- Rear shell of a jack: shuts in the circuit board, guides eight wire contacts (IDCs), and locks in a wire cap.
- Datum: the board's back face (y 0, backward); z up from the jack's underside (mm).
- Front housing: rear face at y -1.6. Two wings, 13.7 apart inside, end at y 4.0. Their windows span y 0 to 2.9, 3.6 high at z 4.5 and 14.4. Between the wings, shelves with their undersides at z 17.0 reach back to y 0.
- Board: 13.4 wide, z 1.2 to 13.3.
- IDCs: 2.2 x 0.4, at x ±1.4 and ±4.2, cranked from z 6.8 and 10.95 to 4.1 and 12.3; tips at y 10.6.
- IDC support: 11.2 wide, y 0 to 3.2, from z 1.3 up to the lower IDCs.
- Panel's catch: drops in behind the front housing's rear face. It needs a bay in the roof, 9.4 wide and open to the front, down to z 14.4 as far as y 3.5 and to z 16.6 as far as y 5.6.
- Cap: 13.3 x 13.7 about z 8.2, front at y 6.3, shoulders at y 16.2. Its lower corners are rebated by 1.1. Its top recess, 4.8 wide, locks at y 13.8 on a face leaning 20°.
- Cap pull 50 N; released by a flat blade 20 times. An upturned cap must not reach the IDCs.
- V-0; 5,000,000 a year.

A lock that is lifted again and again calls for a tough plastic, so this shell is moulded in PC V0.

The lock is a tongue in the roof, 4.4 mm wide and about 1.4 thick, between slits of 0.7 mm. Its barb reaches 0.6 mm below the cap's top and leans 20 degrees. A 50 N pull then draws it down with 50 x tan 20° = 18 N. The slits' ends are highly strained when the tongue is prised up, which has to be tested over 20 releases.

A bulkhead 1.6 mm thick guides the IDCs through passages of 2.35 x 0.6 mm. Ribs behind their cranks hold them when wires are drawn out.

Two rails in the pocket's lower corners end at y 14.5. They enter the cap's rebates, but stop an upturned cap 3.9 mm before the IDCs.

Four ramped latches snap into the wings' windows with 0.15 mm of end play.

The model, in FreeCAD:

```python
"""Rear housing."""

from math import radians, tan

import FreeCAD as App
import Part
from FreeCAD import Vector

WIDTH = 15.8
WALL = 1.0
PLAY = 0.1
DRAFT = 0.5
EDGE_R = 0.3
FACE_R = 0.2
MARGIN = 2 * PLAY  # a latch's clearance, twice the moulding tolerance
SNAP_ROOM = 0.15  # past a catch as it drops in
FAR = 20.0  # clear of every piece
CREST_Y = 12.4
WING_X = 6.85
WING_Y = 18.0
SHELF_Z = 17.0
WINDOW_Y, WINDOW_H, WINDOW_R, WINDOW_ZS = (14.0, 16.9), 3.6, 0.7, (4.5, 14.4)
LEAD_IN = 0.3
LEAD_DEPTH = 0.8
BOARD_Z = (1.2, 13.3)
BOARD_T = 1.6
SEAT_Y = CREST_Y + BOARD_T
STRIP_T, BEND_RATIO = 0.4, 3  # of contacts and IDCs; the inside radius of their offsets, in thicknesses
AXIS_Z, ROW, IDC_PITCH, FUNNEL_ANGLE = 8.2, 4.1, 2.8, 25
IDC_XS = [(k - 1.5) * IDC_PITCH for k in range(4)]
CRANK_Y, UPPER_CRANK, LOWER_CRANK = 0.9, (1.35, 50), (-2.7, 75)  # a blade's rise from its pin, and the degrees of that step
UPPER_Z, LOWER_Z = AXIS_Z + ROW - UPPER_CRANK[0], AXIS_Z - ROW - LOWER_CRANK[0]
SUPPORT_W = 11.2
SUPPORT_Z = 1.3
REAR_W, REAR_L, REAR_Z, REAR_END_Z = 15.7, 16.2, (0.05, 17.0), (0.15, 16.8)
NECK_X, NECK_Y = WING_X - PLAY / 2, WING_Y + MARGIN - SEAT_Y
LATCH_X, LATCH_RAMP = 7.3, 1.2  # lower than the wing's face, so that the wing isn't overstrained
RECESS_Y, RECESS_Z, RECESS_DEPTH = (5.1, 10.6), 14.1, 0.3
BAY_X, BAY_Y, BAY_Z = 4.7, (3.5, 5.6), 16.6  # takes the panel's catch
VEE = [(REAR_L, 15.0), (14.3, 14.5), (14.3, 13.4), (10.7, 9.7), (10.7, 6.8), (15.8, 1.3), (REAR_L, 1.3)]
TONGUE_W = 4.4
TONGUE_Y = (7.9, 15.4)
TONGUE_Z = 15.5
SLIT_W = 0.7
BARB_Y, BARB_Z, BARB_L, BARB_LAND, GUSSET_L, GUSSET_Z = 14.3, 14.45, 1.1, 0.25, 5.0, 15.2
UNDERCUT = tan(radians(20))  # of barb and recess, so that a pull on the cap doesn't lift the tongue
HOOK = (GUSSET_Z - BARB_Z) * UNDERCUT
BULKHEAD_Y, PASSAGE_W, PASSAGE_H, BACKSTOP_H, BOSS_D, BOSS_Z = (4.5, 6.1), 2.35, 0.6, 1.2, 3.0, 8.75
POLAR_W, POLAR_Y = 1.0, 14.5  # rails in the pocket's lower corners let the cap in one way up only
CAP_W = 13.3
CAP_H = 13.7


def section(y, width, z, r):
    """A rectangle across the jack at y, with rounded corners."""
    corners = [
        Vector(-width / 2, y, z[0]),
        Vector(width / 2, y, z[0]),
        Vector(width / 2, y, z[1]),
        Vector(-width / 2, y, z[1]),
    ]
    edges = []
    for k, corner in enumerate(corners):
        before, after = corners[k - 1], corners[(k + 1) % 4]
        start = corner + (before - corner).normalize() * r
        end = corner + (after - corner).normalize() * r
        centre = start + end - corner
        edges.append(Part.Arc(start, centre + (corner - centre).normalize() * r, end).toShape())
        edges.append(Part.LineSegment(end, after + (corner - after).normalize() * r).toShape())
    return Part.Wire(edges)


def both_sides(body):
    return body.fuse(body.mirror(Vector(0, 0, 0), Vector(1, 0, 0)))


def block(x, y, z, taper=0):
    """A rectangle at y[0], drawn out to y[1]. x is a centred width, or the (inside, outside) of a mirrored pair."""
    pair = isinstance(x, tuple)
    left, right = x if pair else (-x / 2, x / 2)
    inset = abs(y[1] - y[0]) * tan(radians(taper))
    a = (left, right, z[0], z[1])
    b = (left + inset, right - inset, z[0] + inset, z[1] - inset)
    if y[1] < y[0]:
        a, b = b, a
    body = Part.makeWedge(a[0], min(y), a[2], b[2], b[0], a[1], max(y), a[3], b[3], b[1])
    return both_sides(body) if pair else body


def prism(points, half):
    """An outline in y and z, extruded to half on either side of the middle."""
    outline = [Vector(-half, y, z) for y, z in points]
    return Part.Face(Part.makePolygon(outline + outline[:1])).extrude(Vector(2 * half, 0, 0))


def rounded(box, r):
    """A box with its edges along x rounded."""
    return box.makeFillet(r, [edge for edge in box.Edges if edge.BoundBox.XLength > PLAY])


def about(middle, size):
    return middle - size / 2, middle + size / 2


def symmetric(half):
    return [*half, *((-x, y) for x, y in reversed(half))]


def slope(length):
    return length * tan(radians(DRAFT))


def joggle(y, z, rise, angle):
    """The two corners of an offset in the strip, which begins at y."""
    corner = y + (BEND_RATIO + 0.5) * STRIP_T * tan(radians(angle / 2))
    return [(corner, z), (corner + abs(rise) / tan(radians(angle)), z + rise)]


def backstop(z, rise, angle):
    """A rib behind a row of cranks, which holds the IDCs when the wires are drawn out."""
    way, (y, blade) = -rise / abs(rise), joggle(CRANK_Y, z, rise, angle)[1]
    y, near, back = y + PASSAGE_H / 2 * tan(radians(angle / 2)), blade + way * PASSAGE_H / 2, BULKHEAD_Y[0] + LEAD_DEPTH
    far = near + way * BACKSTOP_H
    rib = prism([(y, near), (back, near), (back, far), (y - BACKSTOP_H / tan(radians(angle)), far)], SUPPORT_W / 2 + MARGIN)
    bend = min(rib.Edges, key=lambda edge: edge.CenterOfMass.distanceToPoint(Vector(0, y, near)))
    return rib.makeFillet(BEND_RATIO * STRIP_T - PLAY, [bend])


def tongue_room():
    """The way from the bay of the panel's catch to the barb, under the tongue, which thickens toward the barb."""
    outside = [
        (BARB_Y, GUSSET_Z),
        (BARB_Y - HOOK, BARB_Z),
        (BARB_Y - HOOK, 0),
        (FAR, 0),
        (BARB_Y, FAR),
        (BARB_Y - GUSSET_L, TONGUE_Z + slope(GUSSET_L)),
    ]
    return block(TONGUE_W + SLIT_W, (BARB_Y, BAY_Y[0]), (BARB_Z, TONGUE_Z), -DRAFT).cut(prism(outside, WIDTH))


nose, latch = MARGIN - BOARD_T, WINDOW_Y[1] - SEAT_Y - SNAP_ROOM
pocket_l = REAR_L - BULKHEAD_Y[1]

# straight up to the bulkhead, then with a rising floor and a falling roof
front = Part.Face(section(NECK_Y, REAR_W, REAR_Z, EDGE_R)).extrude(Vector(0, BULKHEAD_Y[1] - NECK_Y, 0))
rising = Part.Face(section(BULKHEAD_Y[1], REAR_W, (REAR_Z[0], FAR), EDGE_R)).extrude(
    Vector(0, pocket_l, REAR_END_Z[0] - REAR_Z[0])
)
falling = Part.Face(section(BULKHEAD_Y[1], REAR_W, (-WALL, REAR_Z[1]), EDGE_R)).extrude(
    Vector(0, pocket_l, REAR_END_Z[1] - REAR_Z[1])
)
housing = front.fuse(rising.common(falling))

# neck with four ramped latches
housing = housing.fuse(block(2 * NECK_X, (NECK_Y, nose), (REAR_Z[0], SHELF_Z - MARGIN), DRAFT))
outline = [Vector(x, y, 0) for x, y in symmetric([(NECK_X - PLAY, 0), (LATCH_X, LATCH_RAMP), (LATCH_X, latch)])]
ramps = Part.Face(Part.makePolygon(outline + outline[:1])).extrude(Vector(0, 0, FAR))
pad_h = WINDOW_H - 2 * PLAY
for z in WINDOW_ZS:
    pad = rounded(Part.makeBox(2 * WIDTH, latch, pad_h, Vector(-WIDTH, 0, z - pad_h / 2)), WINDOW_R)
    housing = housing.fuse(pad.common(ramps))

# the board's seat and boss, room for the IDCs and their support, eight passages and their backstops
boss_l = BULKHEAD_Y[0]
boss = Part.makeCone(BOSS_D / 2, BOSS_D / 2 - slope(boss_l), boss_l, Vector(0, boss_l, BOSS_Z), Vector(0, -1, 0))
bore_r = BOSS_D / 2 - WALL
bore = Part.makeCone(bore_r, bore_r - slope(boss_l), boss_l, Vector(0, 0, BOSS_Z), Vector(0, 1, 0))
housing = (
    housing.cut(block(WIDTH, (nose, 0), (BOARD_Z[0] - PLAY, BOARD_Z[1] + PLAY)))
    .cut(block(SUPPORT_W + 2 * PLAY, (BULKHEAD_Y[0], 0), (SUPPORT_Z - PLAY, AXIS_Z + ROW + PASSAGE_H), -DRAFT))
    .fuse(boss)
    .cut(bore)
)
# a slot for each IDC's blade, with a funnel at its front
for x in IDC_XS[2:]:
    for z in (AXIS_Z - ROW, AXIS_Z + ROW):
        slot = block(about(x, PASSAGE_W), BULKHEAD_Y, about(z, PASSAGE_H))
        funnel = block(
            about(x, PASSAGE_W),
            (BULKHEAD_Y[0], BULKHEAD_Y[0] + LEAD_DEPTH),
            about(z, PASSAGE_H + 2 * LEAD_IN),
            FUNNEL_ANGLE,
        )
        housing = housing.cut(slot).cut(funnel)
housing = housing.fuse(backstop(UPPER_Z, *UPPER_CRANK)).fuse(backstop(LOWER_Z, *LOWER_CRANK))

# the cap's pocket with its two rails, side cut-outs and recesses, and the bay
rails = block(
    (CAP_W / 2 - POLAR_W, CAP_W / 2 + LEAD_IN),
    (BULKHEAD_Y[1], POLAR_Y),
    (WALL, AXIS_Z - CAP_H / 2 + POLAR_W),
    DRAFT,
)
recess = Part.makeBox(
    2 * RECESS_DEPTH,
    RECESS_Y[1] - RECESS_Y[0],
    FAR,
    Vector(REAR_W / 2 - RECESS_DEPTH, RECESS_Y[0], RECESS_Z),
)
recesses = both_sides(rounded(recess, WINDOW_R))
flare = slope(pocket_l)
pocket = Part.makeLoft(
    [
        section(BULKHEAD_Y[1], CAP_W + PLAY, about(AXIS_Z, CAP_H + PLAY), FACE_R),
        section(REAR_L, CAP_W + PLAY + 2 * flare, about(AXIS_Z, CAP_H + PLAY + 2 * flare), FACE_R + flare),
    ],
    True,
    True,
)
housing = (
    housing.cut(pocket)
    .cut(prism(VEE, WIDTH))
    .fuse(rails)
    .cut(recesses)
    .cut(block(2 * BAY_X, (BAY_Y[0], nose), (BARB_Z - slope(BARB_Y - BAY_Y[0]), FAR), -DRAFT))
    .cut(block(2 * BAY_X, (nose, 0), (BOARD_Z[1], FAR)))
    .cut(block(2 * BAY_X, BAY_Y, (BAY_Z, FAR)))
)

# tongue between two slits, with the barb that holds the cap
barb = prism(
    [(BARB_Y - HOOK, BARB_Z), (BARB_Y + BARB_LAND, BARB_Z), (BARB_Y + BARB_L, GUSSET_Z), (BARB_Y, GUSSET_Z)],
    TONGUE_W / 2,
)
slit_ends = [
    Part.makeCylinder(SLIT_W / 2, FAR, Vector(side * (TONGUE_W + SLIT_W) / 2, TONGUE_Y[0], AXIS_Z)) for side in (-1, 1)
]
housing = (
    housing.cut(tongue_room())
    .cut(block(TONGUE_W + SLIT_W, (BARB_Y - HOOK, REAR_L), (BARB_Z, GUSSET_Z)))
    .fuse(barb)
    .cut(block((TONGUE_W / 2, TONGUE_W / 2 + SLIT_W), (TONGUE_Y[0], REAR_L), (AXIS_Z, FAR), -DRAFT))
    .cut(slit_ends[0])
    .cut(slit_ends[1])
    .cut(block(TONGUE_W + SLIT_W, (TONGUE_Y[1], REAR_L), (AXIS_Z, FAR)))
)

result = housing.removeSplitter()
Part.show(result)
```
